Six rods hold the two covers of an air cylinder against its tube. This is the plain version, four per cylinder, so 1,200 a year.

Measure from the lower cover's outer face. The upper cover's outer face is 176 mm above it. Both covers have 17.5 mm through holes in line, and each hole has a flat seat of 28 mm diameter for whatever secures the rod. On two of the four rods, a 3 mm sheet bracket also lies on the upper seat.

At 10 bar the air pushes the covers apart with 70 kN, shared by the six rods. The joint must stay closed under that load and may not work loose as the pressure alternates. The rods are exposed to rain and can't be repainted easily.

Each rod's share is 70 / 6 = 11.7 kN. The 17.5 mm holes suit M16, and 65 N m of tightening gives 65 / (0.2 x 0.016) = 20.3 kN, so the covers stay clamped. On the thread's 157 mm² that is 129 MPa.

I use cold-drawn 304 bar at its stock diameter of 16 mm. It needs no paint, and only its ends are worked: faced, chamfered 1.5 mm and threaded.

The length follows from the stack. A spring washer and nut take 3.5 + 14.8 = 18.3 mm at each end. The rod stands out 23 mm below and 25 mm above, where the bracket may take another 3 mm. That makes 224 mm, and one length serves all four places.

The part in CadQuery (millimetres):

```python
"""Tie rod, with its lower end on z = 0; the lower cover's outer face is at z = 23.

YOKE_H, TUBE_Z and TOP_Z are heights above the foot of the yoke that carries the cylinder, and serve only to find the clamped length.
"""

import cadquery as cq

YOKE_H = 410
BOTTOM_RIM = 15
TOP_RIM = 18
TUBE_L = 143
ROD_D = 16
ROD_BELOW = 23
ROD_ABOVE = 25
THREAD_CHAMFER = 1.5
TUBE_Z = YOKE_H + BOTTOM_RIM
TOP_Z = TUBE_Z + TUBE_L + TOP_RIM
CLAMPED_L = TOP_Z - YOKE_H

result = (
    cq.Workplane("XY")
    .circle(ROD_D / 2)
    .extrude(ROD_BELOW + CLAMPED_L + ROD_ABOVE)
    .edges("%CIRCLE")
    .chamfer(THREAD_CHAMFER)
)
```
